Please design the wall that closes the back of a hob's hanging housing and ties its two side walls together. Heights are below the deck's top, widths from the centre line.

The side walls are 1.2 mm stainless sheet. Their inner faces stand 141.8 mm to each side. Each has an inward flange along its top and bottom; the flanges' facing sides lie at 2.7 and 263.8 mm, with a 1.2 mm radius in the corners. Your wall's outer face is flush with the side walls' rear ends.

The installer drives two 6 mm screws through the wall into the island's framing, 110 mm to each side and 235 mm down. They keep the hob from sliding out when somebody pulls its front with 150 N. It lives outdoors, with damp air from below. We need 2,000 a year.

The wall needs two good joints to the sides and two screw holes, so it is a flat sheet with a flange folded forward at each side. I use 304 for the damp, 1.21 mm thick to match the side walls for spot welding. It is laser cut and folded twice.

The flanges are 18 mm deep, which leaves a flat strip for the weld electrodes, and their outer faces touch the side walls at 141.8 mm. The wall runs from 3.9 to 262.6 mm below the deck's top. It stops 1.2 mm short of the side walls' flanges, exactly where their corner radii end, so it goes in without fouling them.

The holes are 6.6 mm for the 6 mm screws. Each lies about 30 mm from a folded flange, so its 75 N share of the pull has a short way to a side wall.

The model, in CadQuery:

```python
"""Rear wall."""

import cadquery as cq

THIN = 1.21
THICK = 1.52
BODY_W, BODY_L, BODY_H = 286, 606, 265  # housing: width, rear end behind the deck's front edge (y = 0), bottom below the deck's top (z = 0)
SEAM = 18
ANCHOR, ANCHOR_X, ANCHOR_Z = 6.6, 110, -235  # holes in the rear wall for two 6 mm screws into the island
SIDES = (-1, 1)

width = BODY_W - 2 * THIN  # over the side flanges
bottom, top = 2 * THIN - BODY_H, -THICK - 2 * THIN


def block(width, depth, radius):
    """An upright block from the front of the flanges, with its rear corners rounded."""
    return (
        cq.Workplane("XY", origin=(0, BODY_L - SEAM, bottom))
        .box(width, depth, top - bottom, centered=(True, False, False))
        .edges("|Z and >Y")
        .fillet(radius)
    )


wall = block(width, SEAM, 2 * THIN).cut(block(width - 2 * THIN, SEAM - THIN, THIN))

anchors = (
    cq.Workplane("XZ", origin=(0, BODY_L, 0))
    .pushPoints([(s * ANCHOR_X, ANCHOR_Z) for s in SIDES])
    .circle(ANCHOR / 2)
    .extrude(THIN)
)

result = wall.cut(anchors)
```
